- Rear end of a sealed helium-neon tube: holds the bore rod and brings in every electrical lead.
- Datum: tube axis, and the stem's rear end at z = 0, closed by a 16 mm glass disc.
- Inside the neck: a spring to z 6, a 12 mm mirror to z 9, then the borosilicate rod, 12.06 mm across. Gas must not pass between rod and neck.
- Anode wire, 1 mm tungsten: enters radially at z 13 and 270°, and runs on into a 1.6 mm side hole in the rod.
- Three 1 mm leads, tungsten where they pass through the glass, parallel to the axis, at radius 11.05 mm and 0, 90 and 180°. They enter the bulb.
- Exhaust tube, 3 mm outside and 1.6 mm bore: at x 8.8, y 8.8, into the bulb.
- The rod's heater starts at z 43; its ends are soldered before the bulb is closed.
- Front: joins a borosilicate bulb 36 mm outside with a 2 mm wall. A 38 mm magnet bore surrounds it from z 17.
- 4 mbar inside, 1 bar outside; baked at 200 °C.
- 2,000 a year.

The stem is fused to both the rod and the bulb, so it is borosilicate 3.3 like them; a glass of different expansion would strain the seals on cooling. It is shaped from tube on a glass lathe, annealed, ground and drilled.

The neck is 16 mm outside and ground to 12.1 mm. That admits the rod with 0.04 mm of play, close enough for the wall to be melted onto it all round as the gas seal.

At z 27 the neck opens into the 36 mm bulb through a 2 mm shoulder. Its rounded corners leave a flat ring from radius 10 to 14 mm. The three 1.1 mm lead holes and the whole foot of the exhaust tube fall on that flat, so each seal is square to the glass.

The bulb part ends at z 39, 4 mm short of the heater, so its solder joints stand clear of the rim. A 1.1 mm side hole at z 13 admits the anode.

The model, in FreeCAD:

```python
"""Stem. The stem's rear end, the brief's z = 0, is at z = -77 here; +z runs to the front."""

import math

import FreeCAD as App
import Part
from FreeCAD import Vector

BULB_R, NECK_R, GLASS, NECK_BORE = 18, 8, 2, 12.1
TAIL = -77
SHOULDER = 50
SHOULDER_R = 4
SEAM = -38
ANODE_Z = -64
HEATER_R = 6.6
CATHODE_T = 0.5
CATHODE_R = BULB_R - GLASS - CATHODE_T
PIN_HOLE = 1.1
PIN_R = (HEATER_R + CATHODE_R) / 2
PIN_PLACES = ((PIN_R, 0), (0, PIN_R), (-PIN_R, 0))  # heater, heater, cathode
EXHAUST_AT = (8.8, 8.8)
EXHAUST_BORE = 1.6
STEM_OUTER = [(NECK_R, TAIL), (NECK_R, -SHOULDER, 2), (BULB_R, -SHOULDER, SHOULDER_R), (BULB_R, SEAM)]
STEM_INNER = [(NECK_R - GLASS, TAIL), (NECK_R - GLASS, GLASS - SHOULDER, 4), (BULB_R - GLASS, GLASS - SHOULDER, 2), (BULB_R - GLASS, SEAM)]


def blown_glass(outer, inner):
    corners = outer + inner[::-1]
    points = [Vector(c[0], 0, c[1]) for c in corners]
    edges = []
    start = points[0]
    for i in range(1, len(corners)):
        p = points[i]
        if len(corners[i]) == 3:
            # right-angled corner, rounded with an arc
            radius = corners[i][2]
            back = (points[i - 1] - p).normalize() * radius
            ahead = (points[i + 1] - p).normalize() * radius
            middle = p + (back + ahead) * (1 - math.sqrt(0.5))
            edges.append(Part.LineSegment(start, p + back).toShape())
            edges.append(Part.Arc(p + back, middle, p + ahead).toShape())
            start = p + ahead
        else:
            edges.append(Part.LineSegment(start, p).toShape())
            start = p
    edges.append(Part.LineSegment(start, points[0]).toShape())
    section = Part.Face(Part.Wire(edges))
    return section.revolve(Vector(0, 0, 0), Vector(0, 0, 1), 360)


def hole(diameter, x=0, y=0):
    return Part.makeCylinder(diameter / 2, -TAIL, Vector(x, y, TAIL))


stem = blown_glass(STEM_OUTER, STEM_INNER)
stem = stem.cut(hole(NECK_BORE))
for x, y in PIN_PLACES:
    stem = stem.cut(hole(PIN_HOLE, x, y))
stem = stem.cut(hole(EXHAUST_BORE, *EXHAUST_AT))
stem = stem.cut(Part.makeCylinder(PIN_HOLE / 2, BULB_R, Vector(0, 0, ANODE_Z), Vector(0, -1, 0)))

result = stem.removeSplitter()
Part.show(result)
```
